Under the bellows that curl the thumb in a rehabilitation glove runs a tie that turns their push into bending. Measured from its rear end at rest, it follows 9.2 mm straight, a 44° bend on a 36 mm radius, and a straight to the tip, where the bellows' flat toe ends at 74 mm and is stitched to it. A 15 mm root tape laps its first 7 mm. A sleeve's two hems, 5 mm wide and 5.2 mm apart, are sewn along it. The thumb's joints lie 8 mm below and bend 56° beyond rest, so the tie must first lengthen by 8 mm under a few newtons, then hold 21 N. Sweat reaches it. Volume: 2,000 a year.

A rigid tie would drag on the thumb as it curls, and an elastic one would waste the bellows' push. Short-stretch webbing does both jobs: it gives 22% at about 3 N and then locks. Some 68 mm is free ahead of the root lap, so it gives 15 mm where 8 is needed.

I chose it 15 mm wide, which backs both hems to within 0.1 mm of their outer edges, so that two straight seams join strip and sleeve. At 0.5 mm thick, 21 N makes 2.8 MPa.

It is about 75 mm long and ends just beyond the toe, so the tack there goes through both. The webbing is woven to its width, so the laser only cuts it to length and seals the ends; cut along its sides, it would melt into stiff edges that hamper the give. It needs no forming: it is limp, and follows the 44° resting bend under the bellows by itself.

The part in build123d (millimetres):

```python
"""Thumb strip."""

import math
from collections import namedtuple
from build123d import *

CREST_D = 19
FOLD_PITCH = 3.8
CREST_RADIUS, FLOOR_RADIUS = 0.85, 0.25  # a fold shuts to 1.7
NECK_LENGTH = 4.1
Span = namedtuple("Span", "name folds pitch crest_radius floor_radius", defaults=(FOLD_PITCH, CREST_RADIUS, FLOOR_RADIUS))
MID = Span("Mid", 8)
COUPLER_RADIUS = 8  # of its axis
Elbow = namedtuple("Elbow", "name angle radius")  # a coupler's angle, and the radius of the strip under it
ELBOW = Elbow("Coupler", 44, 36)
SLEEVE_WALL = 0.5
SLEEVE_PLAY = 0.1
AXIS_HEIGHT = CREST_D / 2 + SLEEVE_PLAY + SLEEVE_WALL  # above the strip; also the sleeve's half width
Section = namedtuple("Section", "half_width height radius lip")  # of a tunnel of knit: radius at the hem, height of the nose's flat lip
NOSE_LENGTH = 14.7
HOOD_LENGTH = 21
LAP = 7  # of hood on sleeve and of strip on root strip, with two rows of stitches, 8 or more behind the first slit
STRIP_T, STRIP_WIDTH = 0.5, 15
MESH_HOLE = 1.5
Fit = namedtuple("Fit", "name section depth")
THUMB_FIT = Fit("Thumb", Section(10.5, 19, 3, 1.9), 34)
Casing = namedtuple("Casing", "name spans elbow fit slits margins gapes")
THUMB_CASING = Casing("Thumb", (MID, MID), ELBOW, THUMB_FIT, 11, (31, 5), (1.3, 3.4, 2.8))


def point(frame, x=0, y=0, z=0):
    return (frame * Pos(x, y, z)).position


def way(frame, x=0, y=0, z=0):
    return point(frame, x, y, z) - frame.position


def rounded(corners):
    """A face in XY from corners (x, y, radius)."""
    ends = []
    for before, (x, y, radius), after in zip(corners[-1:] + corners[:-1], corners, corners[1:] + corners[:1]):
        corner = Vector(x, y)
        back, on = ((Vector(*p[:2]) - corner).normalized() for p in (before, after))
        half = math.radians(back.get_angle(on)) / 2
        reach = radius / math.tan(half)
        apex = corner + (back + on).normalized() * (radius / math.sin(half) - radius) if radius else corner
        ends.append((corner + back * reach, apex, corner + on * reach))
    edges = []
    for (a, b, c), following in zip(ends, ends[1:] + ends[:1]):
        if (c - a).length > 1e-6:
            edges.append(Edge.make_three_point_arc(a, b, c))
        edges.append(Edge.make_line(c, following[0]))
    return Face(Wire(edges))


Cloth = namedtuple("Cloth", "outline runs thickness holes", defaults=((),))


def bend_length(angle, radius, thickness):
    return math.radians(abs(angle)) * (radius + thickness / 2)


def bend_centre(angle, radius, thickness):
    return -radius if angle > 0 else radius + thickness


def run_starts(runs, thickness):
    """Where each straight begins: in the flat, and as a frame on the rolled piece."""
    starts = [(0, Location())]
    for straight, angle, radius in runs[:-1]:
        s, frame = starts[-1]
        centre = bend_centre(angle, radius, thickness)
        starts.append((s + straight + bend_length(angle, radius, thickness), frame * Pos(straight, 0, centre) * Rot(0, angle, 0) * Pos(0, 0, -centre)))
    return starts


def on_cloth(cloth, s, y):
    """Where a point of the flat comes to lie."""
    start, frame, (straight, angle, radius) = [(*at, run) for at, run in zip(run_starts(cloth.runs, cloth.thickness), cloth.runs) if at[0] <= s][-1]
    past, centre = max(s - start - straight, 0), bend_centre(angle, radius, cloth.thickness)
    return frame * Pos(s - start - past, y, centre) * Rot(0, past and angle * past / bend_length(angle, radius, cloth.thickness), 0) * Pos(0, 0, -centre)


def width_at(flat, s):
    ys = [p.Y for edge in flat.outer_wire().edges() for p in edge.find_intersection_points(Edge.make_line((s, -500), (s, 500)))]
    return Vector(min(ys), max(ys))


def upright(y0, y1, z0, z1):
    return Wire.make_polygon([(0, y0, z0), (0, y1, z0), (0, y1, z1), (0, y0, z1)])


def plain_strip(runs, thickness, width):
    length = run_starts(runs, thickness)[-1][0] + runs[-1][0]
    return Cloth(((0, 0, 0), (length, 0, 0), (length, width, 0), (0, width, 0)), runs, thickness)


def span_length(span):
    return span.folds * span.pitch + 2 * NECK_LENGTH


def casing_runs(casing, beyond=0, under=0):
    """The strip's way from its rear end to so far beyond the last neck, so far under its top."""
    _, angle, radius = casing.elbow
    blend = (radius + AXIS_HEIGHT - COUPLER_RADIUS) * math.tan(math.radians(angle / 2))
    first, *middle, last = map(span_length, casing.spans)
    straights = (first - blend - HOOD_LENGTH + LAP, *(length - 2 * blend for length in middle))
    return (*((straight, angle, radius - under) for straight in straights), (last - blend + beyond, 0, 0))


def strip_cloth(casing):
    return plain_strip(casing_runs(casing, NOSE_LENGTH, STRIP_T), STRIP_T, STRIP_WIDTH)


cloth = strip_cloth(THUMB_CASING)

flat, t = rounded(list(cloth.outline)), cloth.thickness
box = flat.bounding_box()
with BuildPart() as piece:
    for (s, frame), (straight, angle, radius) in zip(run_starts(cloth.runs, t), cloth.runs):
        with BuildSketch(mode=Mode.PRIVATE) as run:
            add(flat)
            with Locations((s + straight / 2, 0)):
                Rectangle(straight, 1000, mode=Mode.INTERSECT)
        extrude(run.sketch.moved(frame * Pos(-s, 0, 0)), t, dir=way(frame, z=1))
        if angle:
            centre, length, foot = bend_centre(angle, radius, t), bend_length(angle, radius, t), frame * Pos(straight, 0, 0)
            widths = [width_at(flat, s + straight + length * k / 6) for k in range(7)]
            even = all((w - widths[0]).length < 1e-6 for w in widths)
            y0, y1 = (widths[0].X, widths[0].Y) if even else (box.min.Y - 1, box.max.Y + 1)
            bend = Solid.revolve(Face(upright(y0, y1, 0, t)), abs(angle), Axis((0, 0, centre), (0, angle, 0)))
            if not even:
                widths = [2 * widths[0] - widths[1], *widths, 2 * widths[-1] - widths[-2]]
                turns = [Pos(0, 0, centre) * Rot(0, angle * k / 6, 0) * Pos(0, 0, -centre) for k in range(-1, 8)]
                bend &= Solid.make_loft([upright(w.X, w.Y, -1, t + 1).moved(turn) for w, turn in zip(widths, turns)])
            add(bend.moved(foot))
    if cloth.holes:
        with Locations(*(on_cloth(cloth, *hole) for hole in cloth.holes)):
            Cylinder(MESH_HOLE / 2, 3 * t, mode=Mode.SUBTRACT)

result = piece.part
```
